A small airplane's elevator is driven by a horn on its left half only. The right half hangs on a narrow bridge of soft foam and lags behind. We need something that carries up to 1 mN m across.

Datum: middle of the hinge, x left, y aft. The elevator is 3 mm thick, in bead foam with a shear modulus near 2 MPa. The bridge spans x ±8.5 and ends at y 10; just outside x ±13 the foam runs back to about y 21. The hinge's groove takes the first 1.0 mm behind the hinge line. The horn passes through at x 16 to 17, y 3.4 to 8. The piece must lie within the underside, where a recess, open below, will be moulded for it and glue will hold it, and add next to no mass, since it sits far behind the balance point. 100,000 a year, used on damp grass.

Alone, the foam bridge would twist by 7 or 8 degrees under 1 mN m, so the right half would lose much of its throw. A thin steel wire stops this.

It is a U of 0.8 mm stainless spring wire, bent from the coil. The cross bar is 25 mm long and lies 5 mm behind the hinge, inside the bridge. Over that length 1 N mm twists it by about 0.5 degrees. The two legs run aft for 8 mm, at x ±12.5, and turn the torque into a push on the foam of each half: spread along the leg, it acts 4 mm behind the bar on average, so it is 1 / 4 = 0.25 N. Where the wire is pushed out of its recess, the glue carries this force. At that x they stand in full foam and clear the horn's slot by 3 mm.

Both corners have a 1.6 mm radius, twice the wire. The piece is flat and symmetrical, so either face may lie down.

The part in CadQuery (millimetres):

```python
"""Elevator joiner. Carries the horn's torque across to the right half.."""

import cadquery as cq

TAIL_THICK = 3
JOINER, JOINER_BEND, JOINER_HALF, JOINER_FRONT, JOINER_BACK = 0.8, 1.6, 12.5, 5, 13  # wire under the elevator's bridge

level = JOINER / 2 + 0.1 - TAIL_THICK / 2

path = (
    cq.Workplane("XY", origin=(0, 0, level))
    .moveTo(JOINER_HALF, JOINER_BACK)
    .lineTo(JOINER_HALF, JOINER_FRONT + JOINER_BEND)
    .tangentArcPoint((JOINER_HALF - JOINER_BEND, JOINER_FRONT), relative=False)
    .lineTo(-JOINER_HALF + JOINER_BEND, JOINER_FRONT)
    .tangentArcPoint((-JOINER_HALF, JOINER_FRONT + JOINER_BEND), relative=False)
    .lineTo(-JOINER_HALF, JOINER_BACK)
)

joiner = (
    cq.Workplane("XZ", origin=(JOINER_HALF, JOINER_BACK, level))
    .circle(JOINER / 2)
    .sweep(path)
)

result = joiner
```
